One of two shells that close round the lift servo in a robot's shoulder, keeping paws and hair out. Datum: the lift axis along x, with x = 0 where the shells meet; y runs outward from the body.

- A servo, 29 wide along x and 24.7 high, reaches 10.1 outward from the axis and has a 20 mm horn on each side, out to x ±19. It sits in a steel bracket with outer faces at x ±16.5. M2 threads lie behind them at y −10, z ±10.25. The bracket carries the arm's load.
- The arm's fork turns from hanging to level outward. Its cheeks start at x ±20.5, with 20 mm bosses reaching in to ±19 on the axis; the outer edge between them passes about 21 from the axis, and the inner one, toward the body, lies at z −20 while the arm hangs.
- The body's face lies at y −31.5, with a ring 3 high standing on it, radius 28.2 to 29.9. The shell turns on that centre.
- Wires leave the servo downward into the arm.
- 6,000 a year.

The bracket takes the load, so this is a cover that must stay thin and stand knocks: moulded PC-ABS with 2 mm walls. Splitting it at the middle lets each half go on from the side, past the servo's horn.

The tongue is rounded to 18.5 mm about the lift axis, which leaves over 2 mm to the fork's outer edge at every angle. The flat underside comes closer to the inner edge: 1.5 mm while the arm hangs, and more as it lifts. The tongue's side is at x 20, half a millimetre inside the cheek. A 21 mm hole lets the fork's boss through to the horn.

Toward the body the shell spreads to a disc of 70 mm. The disc is hollow and covers the standing ring, with 0.5 mm to the body's face. Hair then has to turn corners to get in.

Two small bosses rest on the bracket, and the M2 heads sink below the surface so that the fork clears them. A notch at the parting lets the wires out underneath.

CAD program (build123d, mm):

```python
"""Knuckle half."""

import math
from functools import cache
from build123d import *

DRAFT = 0.6
ROOT = 1.2
SHEET = 2
SIDES = (-1, 1)
X = Vector(1, 0, 0)
Y = Vector(0, 1, 0)
SERVO = (24.7, 45.2, 29)
SERVO_HOLES = [(s * 10.25, y) for y in (10, 32.5) for s in SIDES]
DISC_R, DISC_Y, KNUCKLE_R, KNUCKLE_X = 35, -31, 18.5, 20


def lean(length, draft=DRAFT):
    return length * math.tan(math.radians(draft))


def peg(at, way, d, length, draft=DRAFT):
    """A boss, or the core pin of a hole: d across where it starts, narrowing along its way."""
    plane = Plane(origin=at, z_dir=way)
    return Solid.make_cone(d / 2, d / 2 - lean(length, draft), length, plane) if draft else Solid.make_cylinder(d / 2, length, plane)


def slab(x0, x1, y0, y1, z0, z1):
    return Solid.make_box(abs(x1 - x0), abs(y1 - y0), abs(z1 - z0), Plane((min(x0, x1), min(y0, y1), min(z0, z1))))


def figure(points):
    """A plane figure through (u, v) corners; a third number rounds that corner."""
    with BuildSketch() as sketch:
        with BuildLine():
            Polyline([p[:2] for p in points], close=True)
        make_face()
        for u, v, r in (p for p in points if len(p) > 2):
            fillet(sketch.vertices().sort_by_distance((u, v, 0))[0], r)
    return sketch.sketch.face()


def turned(points, plane=Plane.XY, arc=360):
    """A figure of (radius, height) corners, revolved about the plane's normal."""
    return plane * Solid.revolve(Plane.XZ * figure(points), arc, Axis.Z)


def prism(points, plane, length):
    return Solid.extrude(plane * figure(points), plane.z_dir * length)


def knuckle_form(inset):
    """The disc and the knuckle's tongue, from the parting at x = 0 outward; y runs out along the swing axis."""
    r, back = KNUCKLE_R - inset, DISC_Y - bool(inset) * 2
    cone = turned([(0, back), (DISC_R - inset, back), (DISC_R - inset, DISC_Y + 1), (33 - inset, -23), (28 - inset, 0), (25 - inset, 20), (0, 20)], Plane(origin=(0, 0, 0), x_dir=-X, z_dir=Y))
    s, c = math.sin(math.radians(28)), math.cos(math.radians(28))
    with BuildPart() as form:
        with BuildSketch(Plane.YZ):
            with BuildLine():
                Polyline((0, -r), (-26, -r), (-26, r * c + (26 + r * s) * s / c), (r * s, r * c))
                ThreePointArc((r * s, r * c), (r, 0), (0, -r))
            make_face()
        extrude(amount=KNUCKLE_X - inset, taper=1)
        if inset:
            fillet(faces().sort_by(Axis.X)[-1].edges().sort_by(Axis.Y)[1:], ROOT)
        add(prism([(0, back), (40, back), (40, -23.7 - inset), (0, -23 - inset)], Plane.XY.offset(-40), 80))
        if not inset:
            fillet([edge for edge in edges(Select.NEW) if edge.center().Z < r], ROOT)
        add(cone, mode=Mode.INTERSECT)
        if inset:
            fillet(max(edges().filter_by_position(Axis.Y, -27, -24), key=lambda edge: edge.length), ROOT)
    return form.part


def knuckle_slot():
    return slab(-1, 2, -3, 12, -20, -11)  # the wires' way into the arm


@cache
def make_knuckle_half():
    leg, screws = SERVO[2] / 2 + SHEET, [Vector(0, -v, u) for u, v in SERVO_HOLES[:2]]
    with BuildPart() as half:
        add(knuckle_form(0))
        add(knuckle_form(2), mode=Mode.SUBTRACT)
        add([peg(at + X * leg, X, 6, 2.5, 0) for at in screws])
        add([peg((leg - 1, 0, 0), X, 21, 6, 0), *(peg(at + X * (leg - 1), X, 2.4, 6, 0) for at in screws), *(peg(at + X * (leg + 1.7), X, 4.3, 3, 0) for at in screws)], mode=Mode.SUBTRACT)
        add(knuckle_slot(), mode=Mode.SUBTRACT)
    return half.part


result = make_knuckle_half()
```
